The middle of a steering servo's three-part case carries its motor, sensor and gear axes. Millimetres from the centre of the lower rim, z up.
- Outline 31 x 16.5; upper seam z 12. Screws 1.6 at (±13.5, ±6.25).
- Cover's lip: 0.7 high, 0.7 inside the outline.
- Top case: walls 1.2, screw columns 1.75 in radius; sockets 1.2 across flats, in 3 mm bosses, at (-1.7, 6.7), (4.7, -6.7).
- Bearing 9 x 2.5: x -7.3, from z 8.7, 63 N.
- Pins, tops z 20.8: 1.5 x 11.8 at x 1.3; 1.2 x 6.8 at x 8.05.
- Motor 10 x 12 x 15: x 7.6, front z 10.5, nose 4; pinion 3.2 across, up to z 12.85.
- First wheel 10.56 across: x 1.3, underside z 11.5.
- Second wheel 11.16 across: x 8.05, rim from z 12.55, hollow 6.3 wide up to z 15.95.
- Sensor 9 x 4: x -7.3, front z 7.8; terminals 4.6 wide, reaching 5.7 toward the motor; 1.6 screws at radius 6.1, ±48°. A 3.7 sleeve turns above.
- Board's top face: z -4.9.
- 50,000 a year.

Every gear axis starts in this piece, so I keep their lower seats in one moulding; at that end the gear centres do not depend on a joint. Glass-filled nylon, PA6-GF30, is stiff enough for pressed seats, and the 1.2 mm outer walls have 0.6 degrees of draft.

The second pin stands almost over the motor pinion. A 5.8 mm hood covers the pinion and takes the pin 1.95 mm deep. A well for the first wheel cuts up through the side of the hood: this lets the wheel drop straight onto its pin and opens the window where it meets the pinion.

Below the deck, a cradle and ribs hold the motor with 0.05 mm of room, and its flats take the reaction torque. The sensor's seat is keyed for its terminals. Three posts run down to the board.

Two pegs on the deck stand 3 mm high to locate the top case. A lip keeps grease in at the upper seam, and is cut low where the second wheel passes over it.

The part in CadQuery (millimetres):

```python
"""Middle case. Origin: the middle of the lower rim. Heights named *_Z count from the bottom of the cover, 7.5 below it."""

import math
import cadquery as cq

CASE_L = 31
CASE_W = 16.5
CORNER_R, DRAFT = 0.7, 0.6
LOW_SEAM_Z = 7.5
TOP_SEAM_Z = 19.5
SEAM_BREAK = 0.1
SCREW_X = 13.5
SCREW_Y = 6.25
NOTCH = 3.4
WALL = 1.2
RIB = 0.9
CORE_R = 0.5
ROOT_R = 0.3
COLUMN_R = 1.75
CLEAR_D = 1.8
PILOT_D = 1.4
LAP, LAP_H, LIP_H, LIP_PLAY = 0.6, 0.7, 0.6, 0.1  # lips at the seams
DOWELS = [(-1.7, 6.7), (4.7, -6.7)]  # two pegs of the gear deck locate the top case, and enter it before the pins do
DOWEL_D, DOWEL_H, DOWEL_BOSS_D = 1.2, 2.4, 3  # their sockets are hexagons, whose flats crush where a peg is full
FIT, LEAD_IN = 0.05, 0.3
PRESS = 0.02
SCREW_D = 1.6


class Teeth:
    def __init__(self, count, module, angle, shift, backlash):
        self.count, self.module, self.angle, self.shift, self.backlash = count, module, angle, shift, backlash


FINE, COARSE = 0.3, 0.4  # modules; the first three stages take the finest hob
FAST_SHIFT, SLOW_SHIFT, PINION_LASH, WHEEL_LASH = 0.4, 0.35, 0.015, 0.035
TOPPING = 0.25  # modules off the diameter of each pinion, which leaves its teeth a land
MOTOR_PINION, FIRST_WHEEL = Teeth(8, FINE, 20, FAST_SHIFT, PINION_LASH), Teeth(33, FINE, 20, 0.1, WHEEL_LASH)
SECOND_PINION, THIRD_WHEEL = Teeth(9, FINE, 25, SLOW_SHIFT, PINION_LASH), Teeth(36, FINE, 25, -SLOW_SHIFT, WHEEL_LASH)
THIRD_PINION, OUTPUT_WHEEL = Teeth(9, COARSE, 25, SLOW_SHIFT, PINION_LASH), Teeth(34, COARSE, 25, -SLOW_SHIFT, WHEEL_LASH)


def centres(pinion, wheel):
    return pinion.module * ((pinion.count + wheel.count) / 2 + pinion.shift + wheel.shift)


OUTPUT_X = -7.3
CENTRE_X = OUTPUT_X + centres(THIRD_PINION, OUTPUT_WHEEL)
SECOND_X = CENTRE_X + centres(SECOND_PINION, THIRD_WHEEL)
MOTOR_X = CENTRE_X + centres(MOTOR_PINION, FIRST_WHEEL)
END_PLAY, PASSING, TIP_GAP = 0.2, 0.45, 0.15
FIRST_FACE = 0.6
SECOND_FACE = 0.7
OUTPUT_FACE = 3.3
FIRST_Z = 19
SECOND_Z = FIRST_Z + FIRST_FACE + PASSING
OUTPUT_Z = SECOND_Z + SECOND_FACE + PASSING
THIRD_Z = OUTPUT_Z + OUTPUT_FACE + PASSING
HAT_CROWN = 1.05
HAT_H = THIRD_Z - PASSING - SECOND_Z
CENTRE_PIN_D = 1.5
CENTRE_PIN_L = 11.8
SECOND_PIN_D = 1.2
SECOND_PIN_L = 6.8
PIN_TOP_Z = 28.3
PIN_BOSS_D = 3.3
PIN_GRIP = 0.015
HOOD_D, HOOD_ROOF_Z = 5.8, 20.65  # the hood over the motor pinion carries the second pin
HOOD_Z = SECOND_Z + HAT_H - HAT_CROWN
WELL_Z = FIRST_Z - END_PLAY  # floor of the well in which the first wheel lies
LIP_GAP = 11  # over this width the lip is lower, where the second wheel passes the end wall and both screw columns
BEARING_D = 9
RING_WALL = 0.55
RELIEF = 0.1
LOWER_Z = 16.2
KEY_D = 3.7
KEY_ROOM = 0.7  # round the sleeve in the floor of the sensor's seat, where the mark of its gate turns with it
FLOOR_Z = 18  # underside of the gear deck
MOTOR_D = 12
MOTOR_FLATS = 10
MOTOR_L = 15
MOTOR_NOSE_D = 4
NOSE_BORE = MOTOR_NOSE_D + 2 * FIT
CRADLE_END, MOTOR_RIB_AT = 2, 1.8
POT_Z, POT_D, POT_H, POT_KEY_W, POT_KEY_R = LOWER_Z - RIB, 9, 4, 4.6, 5.7
POT_SCREW_R = 6.1
POT_SCREW_ANGLE = 48
POT_PLAY, POT_PROUD = 0.025, 0.15  # it stands proud of its seat, so that the screw heads bear on it first
STAND_OFF = 0.4  # three posts keep the board this far from the motor's end cap
BOARD_TOP_Z = FLOOR_Z - MOTOR_L - STAND_OFF
POST_W, POST_Y = 1.3, 5.3
LOW = (True, True, False)


def polar(radius, degrees):
    return radius * math.cos(math.radians(degrees)), radius * math.sin(math.radians(degrees))


def tip_d(teeth):
    return teeth.module * (teeth.count + 2 + 2 * teeth.shift - (TOPPING if teeth.count < 12 else 0))


def level(z):
    return cq.Workplane("XY", origin=(0, 0, z))


def hanging(z):
    """A workplane at z that extrudes downward."""
    return cq.Workplane(cq.Plane((0, 0, z), (1, 0, 0), (0, 0, -1)))


def round_piece(*corners):
    """A round piece about z, from the (diameter, height) corners of its half section."""
    points = [(d / 2, z) for d, z in corners]
    return cq.Workplane("XZ").polyline(points).close().revolve(360, (0, 0, 0), (0, 1, 0))


def case_outline(inset=0):
    return (
        cq.Sketch()
        .rect(CASE_L - 2 * inset, CASE_W - 2 * inset)
        .vertices()
        .fillet(max(CORNER_R - inset, LEAD_IN))
    )


def room_outline(inset=0, core=CORE_R):
    """The inside of the case, between the walls and the four screw columns."""
    reach = COLUMN_R + inset
    size = 2 * (NOTCH + reach)
    square = cq.Sketch().rect(size, size).vertices().fillet(reach)
    return (
        cq.Sketch()
        .rect(CASE_L - 2 * (WALL + inset), CASE_W - 2 * (WALL + inset))
        .rarray(2 * (SCREW_X + NOTCH), 2 * (SCREW_Y + NOTCH), 2, 2)
        .each(lambda place: square.moved(place), mode="s")
        .reset()
        .vertices("<X or >X or <Y or >Y")
        .fillet(core)
    )


def drafted_block(inset, height, rise=0):
    """It narrows upward by the draft, which starts at rise below its foot, and its top edge is rounded."""
    at_foot, at_top = (z * math.tan(math.radians(DRAFT)) for z in (rise, rise + height))
    foot = room_outline(inset + at_foot, CORE_R - at_foot)
    top = room_outline(inset + at_top, CORE_R - at_top)
    return (
        cq.Workplane("XY")
        .placeSketch(foot, top.moved(cq.Location(cq.Vector(0, 0, height))))
        .loft(ruled=True)
        .faces(">Z")
        .edges()
        .fillet(ROOT_R)
    )


def can(plane, height, grow=0, taper=DRAFT):
    """The motor's can with its two flats."""
    flats = plane.center(MOTOR_X, 0).rect(MOTOR_FLATS + 2 * grow, 2 * MOTOR_D).extrude(height, taper=taper)
    return plane.center(MOTOR_X, 0).circle(MOTOR_D / 2 + grow).extrude(height, taper=taper).intersect(flats)


def bore_with_lead_in(d, depth, lead_in=LEAD_IN):
    """A hole from z = 0 upward, with a chamfer at its mouth."""
    return round_piece((0, 0), (d + 2 * lead_in, 0), (d, lead_in), (d, depth), (0, depth))


def bearing_seat(depth):
    """From z = 0 upward; its floor is relieved over the inner ring."""
    relief = cq.Workplane("XY").circle(BEARING_D / 2 - RING_WALL).extrude(depth + RELIEF)
    return bore_with_lead_in(BEARING_D - PRESS, depth).union(relief)


def downward(hole, x, z):
    """The hole turned over, with its mouth at z."""
    return hole.rotate((0, 0, 0), (1, 0, 0), 180).translate((x, 0, z))


def screw_way():
    """A screw's hole through the middle case, drafted from both ends."""
    height = TOP_SEAM_Z - LOW_SEAM_Z
    mouth = CLEAR_D + height * math.tan(math.radians(DRAFT))
    return round_piece((0, 0), (mouth, 0), (CLEAR_D, height / 2), (mouth, height), (0, height))


deck, floor, well, first, second, bearing, sensor, roof, hood, pin_top, board = (z - LOW_SEAM_Z for z in (
    TOP_SEAM_Z, FLOOR_Z, WELL_Z, FIRST_Z, SECOND_Z, LOWER_Z, POT_Z, HOOD_ROOF_Z, HOOD_Z, PIN_TOP_Z, BOARD_TOP_Z))
seat = POT_H - POT_PROUD
mouth = sensor - seat
pot_screws = [polar(POT_SCREW_R, side * POT_SCREW_ANGLE) for side in (-1, 1)]

case = (
    cq.Workplane("XY")
    .placeSketch(case_outline())
    .extrude(deck, taper=DRAFT)
    .faces("<Z or >Z")
    .edges()
    .chamfer(SEAM_BREAK)
)
case = case.cut(level(0).placeSketch(case_outline(LAP)).extrude(LAP_H))  # rebate for the lip of the bottom cover

# Electronics bay; the motor stands in a cradle and between three ribs, and its flats take the reaction
bay = floor - LAP_H
case = case.cut(drafted_block(0, bay).translate((0, 0, LAP_H)))
opening = bay * math.tan(math.radians(DRAFT))
root, reach = RIB + opening, CASE_W - 1.5 * WALL
cradle_rib_x = MOTOR_X - CRADLE_END - root / 2
beyond_cradle = level(0).box(CASE_L, CASE_L, CASE_L, centered=(False, True, False)).translate((cradle_rib_x, 0, 0))
cross_ribs = (
    hanging(floor)
    .pushPoints([(cradle_rib_x, 0), (MOTOR_X + MOTOR_RIB_AT, 0)])
    .rect(root, reach)
    .extrude(bay, taper=DRAFT)
)
end_rib = (
    hanging(floor)
    .center(MOTOR_X, 0)
    .rect((CASE_L - CASE_W + reach) / 2 - MOTOR_X, POST_W, centered=(False, True))
    .extrude(bay, taper=DRAFT)
)
motor_ribs = (
    can(hanging(floor), bay, FIT + root)
    .cut(beyond_cradle)
    .union(cross_ribs)
    .union(end_rib)
    .cut(can(level(LAP_H), bay, FIT + opening))
)
case = case.union(motor_ribs)

# A tube for the lower bearing and the keyed seat of the potentiometer, with two screw bosses; three posts for the board
tube = hanging(floor).center(OUTPUT_X, 0).circle(POT_D / 2 + POT_PLAY + RIB + RELIEF).extrude(floor - mouth, taper=DRAFT)
for x, y in pot_screws:
    tube = tube.union(hanging(floor).center(OUTPUT_X + x, y).circle(SCREW_D).extrude(floor - mouth, taper=DRAFT))
case = case.union(tube)
for start, end, inset, outer_y in ((floor, LAP_H, 0, CASE_W / 2 - WALL / 2), (LAP_H, board, opening, CASE_W / 2 - WALL - RELIEF)):
    post_y = (outer_y + POST_Y + inset) / 2
    case = case.union(  # a rib on the wall, then free inside the cover
        hanging(start)
        .pushPoints([(OUTPUT_X, -post_y), (OUTPUT_X, post_y)])
        .rect(POST_W - 2 * inset, outer_y - POST_Y - inset)
        .extrude(start - end, taper=DRAFT)
    )
post_x = MOTOR_X + MOTOR_FLATS / 2 + FIT + opening
case = case.union(  # the third post goes on from the motor's end rib
    hanging(LAP_H)
    .center(post_x, 0)
    .rect(CASE_L / 2 - WALL - RELIEF - post_x, POST_W - 2 * opening, centered=(False, True))
    .extrude(LAP_H - board, taper=DRAFT)
)
case = (
    case.cut(bore_with_lead_in(POT_D + 2 * POT_PLAY, seat).translate((OUTPUT_X, 0, mouth)))
    .cut(
        cq.Workplane("XY")
        .box(POT_KEY_R + 1, POT_KEY_W + 2 * FIT, seat, centered=(False, True, False))
        .translate((OUTPUT_X, 0, mouth))
    )
    .cut(level(mouth).center(OUTPUT_X, 0).circle(KEY_D / 2 + KEY_ROOM).extrude(floor - mouth))
)
for x, y in pot_screws:
    case = case.cut(bore_with_lead_in(PILOT_D, floor - mouth).translate((OUTPUT_X + x, y, mouth)))

# Hood over the motor pinion; it carries the second pin
case = (
    case.union(level(deck).center(SECOND_X, 0).circle(HOOD_D / 2).extrude(hood - deck, taper=DRAFT))
    .cut(bore_with_lead_in(NOSE_BORE, roof - floor, LEAD_IN / 2).translate((MOTOR_X, 0, floor)))
    .cut(downward(bore_with_lead_in(SECOND_PIN_D - PIN_GRIP, hood - pin_top + SECOND_PIN_L), SECOND_X, hood))
)

# The well of the first wheel goes up through the hood, so that the wheel drops straight onto its pin
for x, radius in ((CENTRE_X, tip_d(FIRST_WHEEL) / 2 + TIP_GAP), (OUTPUT_X, BEARING_D / 2 + LEAD_IN + RELIEF)):
    case = case.cut(level(well).center(x, 0).circle(radius).extrude(hood - well, taper=-DRAFT))
case = case.cut(downward(bearing_seat(well - bearing), OUTPUT_X, well))
pin_foot = pin_top - CENTRE_PIN_L
pin_boss = (
    level(pin_foot - RIB)
    .center(CENTRE_X, 0)
    .circle(PIN_BOSS_D / 2)
    .extrude(first - pin_foot + RIB)
    .cut(can(level(pin_foot - RIB), floor - pin_foot + RIB, FIT, taper=0))
)
case = case.union(pin_boss).cut(
    downward(bore_with_lead_in(CENTRE_PIN_D - PIN_GRIP, first - pin_foot), CENTRE_X, first)
)

# The lip keeps the grease in; the dowels locate the top case
lip = (
    drafted_block(LIP_PLAY, LIP_H, rise=deck)
    .translate((0, 0, deck))
    .cut(level(deck).placeSketch(room_outline(LIP_PLAY + RIB)).extrude(LIP_H))
    .cut(level(second - LEAD_IN).center(SECOND_X, 0).box(CASE_W, LIP_GAP, LIP_H, centered=LOW))
    .cut(level(deck).pushPoints(DOWELS).box(DOWEL_BOSS_D + 2 * LIP_PLAY, DOWEL_BOSS_D, LIP_H, centered=LOW))
)
case = case.union(lip)
dowel = round_piece(
    (0, 0),
    (DOWEL_D, 0),
    (DOWEL_D, DOWEL_H),
    (DOWEL_D - 2 * LEAD_IN, DOWEL_H + 2 * LEAD_IN),
    (0, DOWEL_H + 2 * LEAD_IN),
)
for x, y in DOWELS:
    case = case.union(dowel.translate((x, y, deck)))
for x in (-SCREW_X, SCREW_X):
    for y in (-SCREW_Y, SCREW_Y):
        case = case.cut(screw_way().translate((x, y, 0)))

result = case
```
